This plate closes the top of a six-arm drone hub, 44 mm above a second plate; 200 are needed a year. From the hub's axis, x along arm 1, each arm (every 60°) has clamps at radii 85 and 150 mm, with M4 bolts 25 mm to each side and M3 screws at (4, 18) and (-4, -18) from the clamp's centre; the inner clamp's centre also needs an M4 thread. Leg posts at (±115.2, ±68) take four M4 bolts on 15 × 35 mm and M3 screws 7 mm to each side along y, pillars at (0, ±100) take M4, M4 standoffs stand at (±134, ±36) and (±40, ±60), and a power board 102 mm across its sockets lifts out through the middle. An arm loads the two plates with 1.9 kN up at its outer clamp and 1.7 kN down at its inner one, in damp air, and the cover leaves 163 mm from the axis between arms.

The plate is mostly a hole pattern that must agree with a second plate, so I cut it flat by laser from 2.5 mm 6061-T6 and anodise it. Carbon laminate would be lighter, but aluminium is ductile enough for self-clinching hardware. That gives the cross screws their threads and holds the standoffs without loose nuts: 5.4 mm holes for the nuts, 7.1 mm for the standoffs.

The outline is a hexagon with cut corners, 158 mm from the axis between arms, which leaves 5 mm to the cover. Along each arm it reaches 160 mm, so 7.75 mm of metal remains outside the outer clamp's bolt holes. The middle opening is 124 mm, 11 mm clear of the board all round.

Between each arm's two clamps a 38 × 28 mm window takes out weight where no screw lands. Two more windows, 56 × 30 mm, lie at y = ±130. All have 10 mm corners, to keep stress from gathering there.

CAD program (CadQuery, mm):

```python
"""Top plate."""

from math import cos, radians, sin
import cadquery as cq

ARMS = 6
ARM_ANGLES = [360 / ARMS * k for k in range(ARMS)]
ARM_Z = 595
CLEAR = {3: 3.4, 4: 4.5, 5: 5.5}  # clearance holes for M3 to M5
PLATE_T, PLATE_GAP = 2.5, 44
PLATE_Z = PLATE_GAP / 2 + PLATE_T
PLATE_FLAT, PLATE_TIP, PLATE_OPENING = 158, 160, 124
CLAMP_RADII = (85, 150)
CLAMP_BOLT_Y = 25
KEEPERS = [(4, 18), (-4, -18)]
POST_KEEPER_Y = 7
CLINCH_SHANK_D = 5.4
PILLAR_R = 100
STANDOFF_D = {3: 4.2, 4: 7.1}
CANOPY_SCREWS = (134, 36)
DECK_SCREWS = (40, 60)
LEG_Y, LEG_SPLAY = 68, 23.5
SKID_X = 363
FOAM_D = 45
SKID_Z = FOAM_D / 2
LEG_SPAN = (ARM_Z - PLATE_Z - SKID_Z) / cos(radians(LEG_SPLAY))  # from the skid's axis to the bottom plate
LEG_TOP_X = SKID_X - LEG_SPAN * sin(radians(LEG_SPLAY))
FLANGE_BOLT_X, FLANGE_BOLT_PITCH = -9.5, (15, 35)
FLANGE_SCREWS = [(FLANGE_BOLT_X + x * FLANGE_BOLT_PITCH[0], y * FLANGE_BOLT_PITCH[1]) for x in (-0.5, 0.5) for y in (-0.5, 0.5)]


def spin(x, y, angle):
    a = radians(angle)
    return x * cos(a) - y * sin(a), x * sin(a) + y * cos(a)


def corners(x, y):
    return [(x, y), (-x, y), (-x, -y), (x, -y)]


def both(size):
    return -size / 2, size / 2


CLAMP_BOLTS = [spin(r, y, a) for a in ARM_ANGLES for r in CLAMP_RADII for y in both(2 * CLAMP_BOLT_Y)]
CROSS_SCREWS = [spin(CLAMP_RADII[0], 0, a) for a in ARM_ANGLES]
PILLARS = [(0, y) for y in both(2 * PILLAR_R)]
POSTS = corners(LEG_TOP_X + FLANGE_BOLT_X, LEG_Y)
KEEPER_SCREWS = [spin(r + x, y, a) for a in ARM_ANGLES for r in CLAMP_RADII for x, y in KEEPERS] + [(x, y + side) for x, y in POSTS for side in both(2 * POST_KEEPER_Y)]
SOCKET_SCREWS = [(sx * (LEG_TOP_X + x), sy * (LEG_Y + y)) for sx, sy in corners(1, 1) for x, y in FLANGE_SCREWS]


def plate_outline():
    tip_y = 2 * (PLATE_FLAT - PLATE_TIP * cos(radians(30)))
    points = [spin(PLATE_TIP, y, a) for a in ARM_ANGLES for y in (-tip_y, tip_y)]
    return cq.Sketch().polygon(points + points[:1]).vertices().fillet(10)


arm_windows = (
    cq.Sketch()
    .parray(sum(CLAMP_RADII) / 2, 0, 360, ARMS)
    .rect(38, 28)
    .reset()
    .vertices()
    .fillet(10)
)
side_windows = (
    cq.Sketch()
    .push([(0, 130), (0, -130)])
    .rect(56, 30)
    .reset()
    .vertices()
    .fillet(10)
)

plate = (
    cq.Workplane("XY")
    .placeSketch(plate_outline())
    .extrude(PLATE_T)
    .placeSketch(arm_windows)
    .cutThruAll()
    .placeSketch(side_windows)
    .cutThruAll()
)
plate = (
    plate.cut(cq.Workplane("XY").circle(PLATE_OPENING / 2).extrude(PLATE_T))
    .pushPoints(CLAMP_BOLTS + PILLARS + SOCKET_SCREWS)
    .circle(CLEAR[4] / 2)
    .cutThruAll()
    .pushPoints(corners(*CANOPY_SCREWS) + corners(*DECK_SCREWS))
    .circle(STANDOFF_D[4] / 2)
    .cutThruAll()
    .pushPoints(KEEPER_SCREWS)
    .circle(CLEAR[3] / 2)
    .cutThruAll()
    .pushPoints(CROSS_SCREWS)
    .circle(CLINCH_SHANK_D / 2)
    .cutThruAll()
)

result = plate
```
